- Joins the output of two small motors inside a wheelchair's drive wheel and passes it to a sun gear.
- Two pinions, module 1, 18 teeth, 20 degree pressure angle, with their axes 84 mm from this gear's axis.
- Required reduction: 8.33:1.
- Sun gear's seat: 30.05 mm diameter, 7 mm long, with two flats 28 mm apart.
- Room: a round chamber, 155 mm across and 9 mm high.
- Each pinion gives 0.75 N m continuously and 1.48 N m at peak, in both directions. This gear turns at about 156 rpm relative to the wheel.
- Greased and sealed. The wheel is over its mass target, so weight counts.
- 200 a year.

The ratio and centre distance give 150 teeth of module 1. The tips reach 152 mm across, which leaves 1.5 mm all round in the chamber.

At peak each pinion pushes with 1.48 / 0.009 = 164 N. On a 7 mm face the tooth root sees roughly 52 MPa, so C45 serves without hardening. A 7 mm width also leaves 1 mm above and below.

A solid disc would be needlessly heavy. Six 40 mm holes on a 46 mm radius take out about 0.41 kg. They leave 6 mm webs between them and a rim of nearly 8 mm under the teeth.

The bore is broached with two flats to match the sun's seat. The flats carry the 25 N m peak, and a light press fit keeps the gear centred. At 200 a year the teeth are hobbed, with a standard module 1 hob.

The model, in CadQuery:

```python
"""Collecting gear."""

import math
import cadquery as cq


def sin(a):
    return math.sin(math.radians(a))


def cos(a):
    return math.cos(math.radians(a))


def spot(r, a):
    return (r * cos(a), r * sin(a))


FINE_M = 1
COLLECTOR_TEETH = 150
BACKLASH = 0.1
GEAR_W = 7
GEAR_BORE = 30
GEAR_FLATS = 28
GEAR_HOLES = (6, 46, 40)


def teeth(module, count, root, tip, thinning, steps=2):
    """The flanks of an involute gear with one tooth on +x, at 20 degrees of pressure, as runs of points."""
    pitch, flanks = module * count / 2, []
    base = pitch * cos(20)
    involute = lambda r: math.degrees(math.tan(a := math.acos(min(base / r, 1))) - a)
    half = math.degrees((math.pi * module / 2 - thinning) / 2 / pitch) + involute(pitch)
    radii = [root + (tip - root) * k / steps for k in range(steps + 1)]
    for k in range(count):
        flanks.append([spot(r, k * 360 / count - half + involute(r)) for r in radii])
        flanks.append([spot(r, k * 360 / count + half - involute(r)) for r in radii[::-1]])
    return flanks


def toothed(flanks):
    start, middle, end = flanks[0]
    outline = cq.Workplane("XY").moveTo(*start).threePointArc(middle, end)
    for start, middle, end in flanks[1:]:
        outline = outline.lineTo(*start).threePointArc(middle, end)
    return outline.close()


def spur(module, count):
    return toothed(teeth(module, count, module * (count / 2 - 1.25), module * (count / 2 + 1), BACKLASH))


def keyed_hole(d, flats, depth):
    """A bore of diameter d with two flats; flats is the distance between them."""
    return (
        cq.Workplane("XY")
        .circle(d / 2)
        .extrude(depth)
        .intersect(cq.Workplane("XY").rect(flats, 2 * d).extrude(depth))
    )


GEAR_KEY = (GEAR_BORE, GEAR_FLATS + 0.04)


def make_collecting_gear():
    count, radius, diameter = GEAR_HOLES
    return (
        spur(FINE_M, COLLECTOR_TEETH)
        .extrude(GEAR_W)
        .cut(
            cq.Workplane("XY")
            .polarArray(radius, 0, 360, count)
            .circle(diameter / 2)
            .extrude(GEAR_W)
        )
        .cut(keyed_hole(*GEAR_KEY, GEAR_W))
    )


result = make_collecting_gear()
```
